A sensor's oscillator runs at 420 kHz on a small board and needs a screen round it. Distances are from the back face of the coil's core.

- The board is 19 mm wide and 1.6 mm thick, centred on the axis. Its front edge is at 1.2 mm.
- The parts to be screened end at 17.7 mm.
- On one side, an ear of the board reaches 11 mm from the axis, between 6.7 and 11.7 mm. It carries the ground pad, to which the screen is soldered.
- The screen goes on from the rear, over the finished board.
- The space around it is 23 mm across and is later filled with epoxy.
- It must not take energy from the coil as a closed loop would.
- 50,000 a year are needed.

A closed ring near the coil would be a shorted turn, so the screen is a tube with an open seam along its whole length. The seam also solves the fit: it is 1.8 mm wide, so the 1.6 mm ear passes along it as the tube slides on, and the solder joint is made there.

Copper conducts and solders well. At 420 kHz its skin depth is 66 / √420,000 = 0.10 mm, and the foil is 0.1 mm thick.

The inside diameter is 19.6 mm. The board's corners lie on a circle of 19.1 mm, which leaves about 0.27 mm a side. Outside, some 1.6 mm remains for epoxy. The length of 18 mm just covers the parts.

The blank is a plain rectangle, cut from strip without scrap and rolled round a mandrel.

The part in OpenSCAD (millimetres):

```openscad
// Shield. Open at one seam, so that it is no shorted turn; the board's ear lies in the seam.

$fn = 192;
eps = 0.01;

BOARD_T = 1.6;
BOARD_PLAY = 0.2;                             // of the board's ear in the seam, on its thickness
SHIELD_ID = 19.6;
SHIELD_T = 0.1;
SHIELD_L = 18;
SLOT_W = BOARD_T + BOARD_PLAY;

module shield() {
    difference() {
        cylinder(r = SHIELD_ID / 2 + SHIELD_T, h = SHIELD_L);
        translate([0, 0, -eps])
            cylinder(r = SHIELD_ID / 2, h = SHIELD_L + 2 * eps);
        translate([0, -SLOT_W / 2, -eps])
            cube([SHIELD_ID, SLOT_W, SHIELD_L + 2 * eps]);
    }
}

shield();
```
